Two of a quadcopter's four rotors turn anticlockwise seen from above, and this is their 254 mm propeller; 40,000 are needed a year. It should hover at about 12 N and reach 35 N at 14,000 rpm. It stands on a 15 mm seat with twelve radial grooves that grip its underside. A 5 mm shaft rises through it, threaded M5 from 5 mm above the seat, with its tip at 15.5 mm. The nut is 6.8 mm high with a 10.5 mm flange and clamps with about 2,000 N. The motor below is 38 mm across, and its top lies under the seat's level. Balance matters, and it will hit grass now and then.

Twisted blades at this volume mean injection moulding. Glass-filled nylon is stiff enough to hold its pitch and tough enough for grass. Three blades put 35 N into the given disc with moderate chords.

The chord peaks at 21.6 mm a third of the way out and falls to 4.6 mm at the tip. The blade angle falls from 25.5 to 9 degrees, which keeps the pitch between about 126 and 146 mm over the outer half. Thickness runs from 3.2 to 1 mm, and the edges keep a 0.5 mm land so that the mould fills.

At 14,000 rpm a blade of about 4 g, centred 56 mm out, pulls with some 500 N, so the root needs a spin test. Glass-filled nylon cracks first in sharp corners, so a round with a radius of about 1.5 mm at its tightest leads the back and the face of each root into the hub's side, and runs into both within some 10 degrees of smooth. It stops about 0.6 mm short of the blade's edges. There the toolmaker stones the mould's corners to a radius of 0.3 mm, and the test must watch the root there too.

The hub is 16 mm across and 8 mm high, which leaves the nut its full thread. The blade roots would rise about 0.1 mm through its top under the rim of the nut's flange, so the top is cut flat at 8 mm over a circle of 11 mm. Three pockets from below bring its walls at the bore and the rim to about 1.7 mm. The webs between the pockets stay 3.3 mm thick and cool last, so the moulding pressure must hold until they freeze. The bore is reamed to 5.02 mm and centres on the shaft's plain part.

The part in CadQuery (millimetres):

```python
"""Propeller CCW."""

import math
import cadquery as cq

BLADES, PROP_HUB_D, PROP_HUB_H, PROP_BORE = 3, 16, 8, 5.02  # the bore is reamed, and centres on the plain part of the shaft
BLADE_Z, BLADE_LAND, DRAFT = 4.8, 0.5, 1
CORE_R, CORE_W, CORE_ARC, CORE_DEPTH = 5.3, 2, 60, 5.8  # pockets under the hub
BLADE = [(4.5, 12, 17, 0, 3.2), (14, 16, 22, 0.5, 3.2), (28, 20.2, 25.5, 0.1, 2.9), (45, 21.6, 23, 0, 2.5), (60, 20.2, 20, 0.8, 2.2), (75, 18.1, 17, 1.3, 1.9),
         (90, 15.5, 14.5, 1.4, 1.7), (105, 12.3, 12, 1.1, 1.4), (117, 9.2, 10.5, 0.4, 1.2), (124, 6.8, 9.5, -0.3, 1.1), (127, 4.6, 9, -1, 1)]
FOIL = [(0, 0), (0.05, 0.45), (0.15, 0.82), (0.33, 1), (0.6, 0.8), (0.82, 0.42), (1, 0)]  # share of the chord, share of the thickness
FOIL_BACK = 0.85
ROOT_REACH, ROOT_BEND, ROOT_SINK = 2.5, 0.8, 0.04  # rounds between a blade and the hub's side, 1.5 mm at the tightest; their ends sink into both
ROOT = [0.05 + 0.06 * k for k in range(16)]  # shares of the chord; the mould's corners beyond them are stoned to 0.3 mm
NUT_FLAT = 11  # clears the nut's 10.5 mm flange


def polar(radius, angle):
    return radius * math.cos(math.radians(angle)), radius * math.sin(math.radians(angle))


def turned(profile):
    """The round piece whose half section runs through (diameter, z)."""
    return cq.Workplane("XZ").polyline([(d / 2, z) for d, z in profile]).close().revolve(360, (0, 0, 0), (0, 1, 0))


def chord_point(row, share, lift=0.0):
    """A point over the chord line of a blade row; share 0 is the leading edge, which faces +y."""
    radius, chord, angle, sweep, _ = row
    y, z = polar(chord * (0.5 - share), angle)
    return cq.Vector(radius, sweep + y, BLADE_Z + z + lift)


def blade_section(row):
    body = row[4] - BLADE_LAND
    back = [chord_point(row, s, BLADE_LAND / 2 + FOIL_BACK * body * t) for s, t in FOIL]
    face = [chord_point(row, s, -BLADE_LAND / 2 - (1 - FOIL_BACK) * body * t) for s, t in FOIL]
    shares = [s for s, _ in FOIL]
    return cq.Wire.assembleEdges([
        cq.Edge.makeSpline(back, parameters=shares),
        cq.Edge.makeLine(back[-1], face[-1]),
        cq.Edge.makeSpline(face, parameters=shares),
        cq.Edge.makeLine(face[0], back[0]),
    ])


def blade_skin(blade, point, side):
    """The place on the blade's back (side 1) or face (side -1) that lies over or under a point inside it."""
    inside, outside = 0, 4
    for _ in range(12):
        lift = (inside + outside) / 2
        if blade.isInside(point + cq.Vector(0, 0, side * lift)):
            inside = lift
        else:
            outside = lift
    return point + cq.Vector(0, 0, side * inside)


def root_section(blade, share):
    """A slice along the blade, through the rounds that lead its back and face into the hub's side."""
    first, second = [chord_point(row, share) for row in BLADE[:2]]
    along = (second - first) * (1 / math.hypot(second.x - first.x, second.y - first.y))
    near, aside = first.x * along.x + first.y * along.y, first.x * along.y - first.y * along.x

    def chord_at(radius):
        return first + along * (math.sqrt(radius**2 - aside**2) - near)

    def on_hub(z, sink):
        spot = chord_at(PROP_HUB_D / 2 - abs(z - BLADE_Z) * math.tan(math.radians(DRAFT)) - sink)
        return cq.Vector(spot.x, spot.y, z)

    rounds = []
    for side in (1, -1):
        corner, end = [blade_skin(blade, chord_at(PROP_HUB_D / 2 + reach), side) for reach in (0, ROOT_REACH)]
        rounds.append([end - cq.Vector(0, 0, side * ROOT_SINK), corner + (end - corner) * (ROOT_BEND / ROOT_REACH),
                       on_hub(corner.z + side * ROOT_BEND, 0), on_hub(corner.z + side * ROOT_REACH, ROOT_SINK)])
    over, under = rounds
    return cq.Wire.assembleEdges([
        cq.Edge.makeBezier(over),
        cq.Edge.makeLine(over[3], under[3]),
        cq.Edge.makeBezier(under),
        cq.Edge.makeLine(under[0], over[0]),
    ])


def hub_pocket():
    inner, outer, half = CORE_R - CORE_W / 2, CORE_R + CORE_W / 2, CORE_ARC / 2
    return (
        cq.Workplane("XY")
        .moveTo(*polar(outer, -half))
        .threePointArc((outer, 0), polar(outer, half))
        .tangentArcPoint(polar(inner, half), relative=False)
        .threePointArc((inner, 0), polar(inner, -half))
        .tangentArcPoint(polar(outer, -half), relative=False)
        .close()
        .extrude(CORE_DEPTH, taper=DRAFT)
    )


def around(piece):
    """One copy of a piece for each blade."""
    return [piece.rotate((0, 0, 0), (0, 0, 1), 360 / BLADES * k) for k in range(BLADES)]


def make_propeller_ccw(bore=PROP_BORE):
    slope = 2 * math.tan(math.radians(DRAFT))
    hub_top = cq.Workplane("XY", origin=(0, 0, PROP_HUB_H))

    # the nut lands on a flat top
    blade = cq.Workplane(obj=cq.Solid.makeLoft([blade_section(row) for row in BLADE]))
    blade = blade.cut(hub_top.circle(NUT_FLAT / 2).extrude(PROP_HUB_H))

    # the rounds end at the hub's top
    blade_solid = blade.solids().val()
    root = cq.Workplane(obj=cq.Solid.makeLoft([root_section(blade_solid, share) for share in ROOT]))
    root = root.cut(hub_top.circle(PROP_HUB_D).extrude(PROP_HUB_H))

    propeller = turned([(0, 0), (PROP_HUB_D - slope * BLADE_Z, 0), (PROP_HUB_D, BLADE_Z), (PROP_HUB_D - slope * (PROP_HUB_H - BLADE_Z), PROP_HUB_H), (0, PROP_HUB_H)])
    for piece in around(blade) + around(root):
        propeller = propeller.union(piece)
    for pocket in around(hub_pocket()):
        propeller = propeller.cut(pocket)
    if bore:
        propeller = propeller.cut(cq.Workplane("XY").circle(bore / 2).extrude(PROP_HUB_H))
    return propeller


result = make_propeller_ccw()
```
